Seven plug pairs join two cable looms at a robot's elbow. They need a holder that keeps them apart and in order, and a fitter must be able to push each one in or out by hand.

The holder stands on a flat cheek, where it can be given M4 threads. The bundle's middle line runs 23.5 mm above that face. Four of the plug pairs are round, 10 mm across; two are flat, 8 x 10; one air union is round, 10 mm. All are 36 mm long and lie along the run. Two more leads, 4.8 and 4.2 mm thick, pass by without a joint and should be held too. A cover closes the space 62.5 mm above the face.

Loads are only cable pull and the arm's shaking. 300 holders a year.

Six plugs round one is the tightest pattern, so the air union sits in the middle and the others lie on a 13 mm radius, 60° apart. That leaves webs of 2.6 mm between the round pockets. The block is 40 mm wide, 43.5 mm high and 16 mm long, so each 36 mm plug stands out 10 mm at both ends for the fingers. Round the middle one there is only 3 to 4 mm of room, so it goes in first and comes out last.

Each pocket is 0.4 mm wider than its plug, except at two beads 1 mm long that are finished 0.1 mm tighter. The beads grip, and a push overcomes them. Two open notches in the upper rim take the leads that pass unbroken. They are 5.2 mm wide and have no lip, and alone would let a shaken lead climb out, so a releasable cable tie round the plugs and both leads, close beside the block, holds them in. The fitter opens it by hand before moving a plug.

PA12 gives a little at the beads without cracking. Printed from powder it needs no mould at this volume, but its bores scatter more than 0.1 mm, so the round pockets are reamed. Beads printed at their finished size might leave the reamer nothing to cut, so they are drawn and printed 0.4 mm tighter, and the round ones are reamed from 9.5 to 9.9 mm. No reamer fits the two flat pockets, so their beads are filed out to 7.9 x 9.9 mm. Two ears, 4 mm thick, take M4 screws.

CAD program (CadQuery, mm):

```python
"""Elbow rack."""

import cadquery as cq

CLEARANCE = {2.5: 2.9, 3: 3.4, 4: 4.5, 5: 5.5, 6: 6.6, 8: 9, 10: 11}
HEAD_SEAT_Y = 75
ROUND_COUPLER, FLAT_COUPLER = (10, 36), (8, 10, 36)  # screened, for signals; chambered, for power
ELBOW_LINE_Y = 98.5
RACK_PITCH = 13
RACK_R = 20
RACK_T = 16
RACK_FOOT = 4
RACK_PLAY, RACK_GRIP, RACK_BEAD = 0.4, 0.1, (5, 6)  # each half of a coupler is pushed through a narrow bead in its pocket, reamed if round, so far from the middle
RACK_STOCK = 0.4  # on the beads as printed, for the reamer, or the file in a flat pocket

ELBOW_RACK_HOLES = [(0, side * (RACK_R + 5)) for side in (-1, 1)]


def coupler_section(flat, r, high, x0, x1, more=0):
    """A coupler's run from x0 to x1, straight above the middle; a flat coupler's width lies round the bundle."""
    plane = cq.Workplane("YZ", origin=(x0, 0, high + r))
    if flat:
        return (
            plane.rect(FLAT_COUPLER[1] + more, FLAT_COUPLER[0] + more)
            .extrude(x1 - x0)
            .edges("|X")
            .fillet(1 + more / 2)
        )
    return plane.circle((ROUND_COUPLER[0] + more) / 2).extrude(x1 - x0)


def rack(body, pockets, high, holes, m):
    """A block on z = 0 whose pockets run along x, with an ear for each screw."""
    ears = (
        cq.Workplane("XY")
        .rect(RACK_T, 2 * holes[1][1] + 2 * m + 2)
        .extrude(RACK_FOOT)
        .edges("|Z")
        .fillet(3)
    )
    part = body.union(ears)
    for r, angle, flat in pockets.values():
        pocket = coupler_section(flat, r, high, -RACK_T / 2, RACK_T / 2, -RACK_GRIP - RACK_STOCK)
        for ends in ((-RACK_T / 2, -RACK_BEAD[1]), (-RACK_BEAD[0], RACK_BEAD[0]), (RACK_BEAD[1], RACK_T / 2)):
            pocket = pocket.union(coupler_section(flat, r, high, *ends, RACK_PLAY))
        part = part.cut(pocket_place(pocket, angle, high))
    screws = cq.Workplane("XY").pushPoints(holes).circle(CLEARANCE[m] / 2).extrude(RACK_FOOT)
    return part.cut(screws)


def pocket_place(cutter, angle, high):
    """In a rack's end view; angles count from straight up."""
    return cutter.rotate((0, 0, high), (1, 0, high), angle)


ELBOW_RACK_H = ELBOW_LINE_Y - HEAD_SEAT_Y
ELBOW_POCKETS = {"tool": (RACK_PITCH, 0, False), "encoder 5": (RACK_PITCH, 60, False), "power 5": (RACK_PITCH, 120, True), "sensor": (RACK_PITCH, 180, False),
                 "power 6": (RACK_PITCH, 240, True), "encoder 6": (RACK_PITCH, 300, False), "air": (0, 0, False)}  # radius, angle, flat
RACK_NOTCHES = {"power 4": (RACK_R - 1, 30), "encoder 4": (RACK_R - 1, 330)}  # these two leads pass unbroken; a releasable cable tie beside the block holds them in

body = (
    cq.Workplane("YZ")
    .moveTo(-RACK_R, 0)
    .lineTo(RACK_R, 0)
    .lineTo(RACK_R, ELBOW_RACK_H)
    .threePointArc((0, ELBOW_RACK_H + RACK_R), (-RACK_R, ELBOW_RACK_H))
    .close()
    .extrude(RACK_T / 2, both=True)
)
for r, angle in RACK_NOTCHES.values():
    notch = (
        cq.Workplane("YZ", origin=(0, 0, ELBOW_RACK_H + r + 4 / 2))
        .slot2D(4 + 2 * 2.6, 2 * 2.6, 90)
        .extrude(RACK_T, both=True)
    )
    body = body.cut(pocket_place(notch, angle, ELBOW_RACK_H))

result = rack(body, ELBOW_POCKETS, ELBOW_RACK_H, ELBOW_RACK_HOLES, 4)
```
